- Half of one phase of a four-pole, three-phase motor: 460 V, 60 Hz, 2.9 A.
- Core: 100 mm long. This group fills six slots, at 30, 40, 50, 120, 130 and 140 degrees round the axis, with 49 conductors in each.
- Room in a slot inside its insulation: from 48.85 to 65 mm radius, 3.3 mm wide at the inner end and 6.1 mm at the outer.
- Other phases: beyond both core ends their bundles leave the slots round 70 and 100 degrees. These stand 10 mm high, with 0.25 mm paper on top. Round 100 degrees this paper also folds up, to 14.25 mm from the core, in a flat lip 31 mm wide that stands 62.5 mm from the axis. Beyond 10 mm from the core, their end turns and papers fill the ring inside 62.5 mm radius.
- This phase goes in first.
- Room: 72 mm radius, and 40 mm beyond each core face. The rotor turns inside 47.2 mm.
- Varnish fixes the wires.
- 6,000 groups a year.

The group must span a pole and leave a way for the two other phases. Three concentric coils do this: the inner one joins the slots at 50 and 120 degrees, the next those at 40 and 130, and the outer one those at 30 and 140. They are wound in copper on a former and laid into the slots.

Each slot has room for about 77 mm² of wires, or 1.6 mm² for each of the 49 with its share of the gaps.

Beyond the core the wires of three neighbouring slots gather in a knuckle, 4 to 10 mm from the face. From there they rise into an arch across the pole.

This phase goes in first, so its arch lies outermost, from 62.5 to 69 mm radius. Its underside is 10.25 mm from the core, on the papers over the other phases' knuckles, and it is relieved on its inside round 100 degrees, where the paper folds up. The relief on its outside round 70 degrees meets no fold; it is there because the groups of all three phases are drawn alike. The arch ends 36 mm from the core, inside the 40 mm allowed, with its shoulders rounded to 16 mm.

The arch is too small for wires that fill the slots. All 147 cross it, and packed as in three full slots they need 231 mm². It has 165 mm², and only 142 mm² between 83 and 87 degrees, where both reliefs cut it. The wire is therefore 0.8 mm copper, at most 0.86 mm over the enamel: 147 of these, each counted as a square, take 109 mm². The copper then carries 5.8 A/mm².

Counted in the same way, the 49 wires in a slot take 36 mm², about half its room. They lie in its outer part, from 56.5 mm radius, where they have 45.7 mm². Packed like that, the wires of three slots need 137 mm², which the arch has even at its narrowest.

A packing strip under each wedge must fill the rest of the slot and hold the wires tight until they are varnished. It is asked of the slot wedge's designer: 106 mm long and 7.5 mm high, 3 mm wide at the wedge and 4.4 mm at the wires. The designers of the other two phases are asked for the same wire, so that all three match.

CAD program (FreeCAD, mm):

```python
"""Winding U."""

import FreeCAD as App
import Part
from FreeCAD import Vector

CORE_LENGTH = 100
SLOTS = 36
SLOT_TOP_R = 48.5
SLOT_TOP_WIDE = 4.4
SLOT_END_R = 62
SLOT_END_WIDE = 6.6
SLOT_FLARE = (SLOT_END_WIDE - SLOT_TOP_WIDE) / 2 / (SLOT_END_R - SLOT_TOP_R)
LINER = 0.25
PACKING_R = 56.5  # a packing strip fills each slot from its wedge to here; beyond lie 49 wires of 0.8 mm copper, 0.86 over the enamel
MOTOR_POLES, PHASES, FIRST_BELT = 4, "UVW", 40  # the angle of phase U's first slots
COIL_IN_R, TIER, PHASE_PAPER, COIL_EDGE, COIL_SHOULDER = 49, 6.5, 0.25, 2.5, 16  # the end turns lie in three tiers, U outermost
COIL_GAP, COIL_NECK, COIL_OUT = 4, 10, 36  # from the core: where the wires gather in a knuckle, are gathered, and end
PAPER_LAP = 4
LIP_ROOM = 2.7
COIL_ARCH = COIL_NECK + PHASE_PAPER
SLOT_PITCH, POLE_ARC = 360 / SLOTS, 360 / MOTOR_POLES
BELT_ARC = POLE_ARC / len(PHASES)
TIER_R = {phase: COIL_IN_R + k * (TIER + PHASE_PAPER) for k, phase in enumerate(reversed(PHASES))}
COIL_OUT_R = TIER_R["U"] + TIER

ORIGIN, AXIS = Vector(0, 0, 0), Vector(0, 0, 1)


def stator_slot(inset=0, top=SLOT_TOP_R):
    """The wires' length of one slot on +X, from the radius top to its round end, inset from the iron."""
    near, far = SLOT_TOP_WIDE / 2 + SLOT_FLARE * (top - SLOT_TOP_R) - inset, SLOT_END_WIDE / 2 - inset
    z = -COIL_GAP
    sides = Part.makePolygon([
        Vector(SLOT_END_R, far, z),
        Vector(top, near, z),
        Vector(top, -near, z),
        Vector(SLOT_END_R, -far, z),
    ])
    end = Part.Arc(Vector(SLOT_END_R, -far, z), Vector(SLOT_END_R + far, 0, z), Vector(SLOT_END_R, far, z))
    return Part.Face(Part.Wire(sides.Edges + [end.toShape()])).extrude(Vector(0, 0, CORE_LENGTH + 2 * COIL_GAP))


def wire_room():
    """What liner and packing strip leave of a slot."""
    return stator_slot(LINER, PACKING_R)


def sector(inner, outer, low, high, start, end):
    """A rectangular section (r, z), swept round the axis from one angle to another."""
    corners = ((inner, low), (outer, low), (outer, high), (inner, high), (inner, low))
    section = Part.Face(Part.makePolygon([Vector(r, 0, z) for r, z in corners]))
    return section.revolve(ORIGIN, AXIS, end - start).rotated(ORIGIN, AXIS, start)


def knuckle(start, end):
    """The gathered wires of one belt, with rounded edges."""
    gathered = sector(COIL_IN_R, COIL_OUT_R, COIL_GAP, COIL_NECK, start, end)
    return gathered.makeFillet(COIL_EDGE, [edge for edge in gathered.Edges if type(edge.Curve) is Part.Circle])


def first_belt(phase):
    """The middle of that phase's first three slots; the phases lie 120 electrical degrees apart."""
    return FIRST_BELT + 2 * BELT_ARC * PHASES.index(phase)


def end_turns(phase):
    """One end of a group of three concentric coils, standing on the core's face z = 0. It spans a pole:
    its arch lies on the papers over two knuckles of the other phases, and gives way to their lips."""
    inner, outer, half = TIER_R[phase], TIER_R[phase] + TIER, BELT_ARC / 2 - 2
    turns = sector(inner, outer, COIL_NECK - COIL_EDGE, COIL_OUT, -half, POLE_ARC + half)
    turns = turns.makeFillet(COIL_SHOULDER, [
        edge for edge in turns.Edges if edge.CenterOfMass.z > COIL_OUT - 0.01 and type(edge.Curve) is Part.Line
    ])
    # the long edges only, not the radial ones where the shoulders begin and end
    turns = turns.makeFillet(COIL_EDGE, [
        edge for edge in turns.Edges if edge.CenterOfMass.z > COIL_NECK and edge.Length > TIER + 1
    ])
    turns = turns.cut(sector(inner - 1, outer + 1, 0, COIL_ARCH, half, POLE_ARC - half))
    for flank, belt in ((outer, BELT_ARC), (inner, 2 * BELT_ARC)):
        turns = turns.cut(sector(
            flank - LIP_ROOM, flank + LIP_ROOM, 0, COIL_ARCH + PAPER_LAP + PHASE_PAPER,
            belt - BELT_ARC + half, belt + BELT_ARC - half,
        ))
    return turns.fuse([knuckle(belt - half, belt + half) for belt in (0, POLE_ARC)]).removeSplitter()


phase = "U"

start, turns = first_belt(phase), end_turns(phase)
room = wire_room()
wires = [
    room.rotated(ORIGIN, AXIS, start + step + pole)
    for step in (-SLOT_PITCH, 0, SLOT_PITCH)
    for pole in (0, POLE_ARC)
]
ends = [
    end.rotated(ORIGIN, AXIS, start)
    for end in (turns.mirror(ORIGIN, AXIS), turns.translated(Vector(0, 0, CORE_LENGTH)))
]
winding = wires[0].fuse(wires[1:] + ends).removeSplitter()

result = winding
Part.show(result)
```
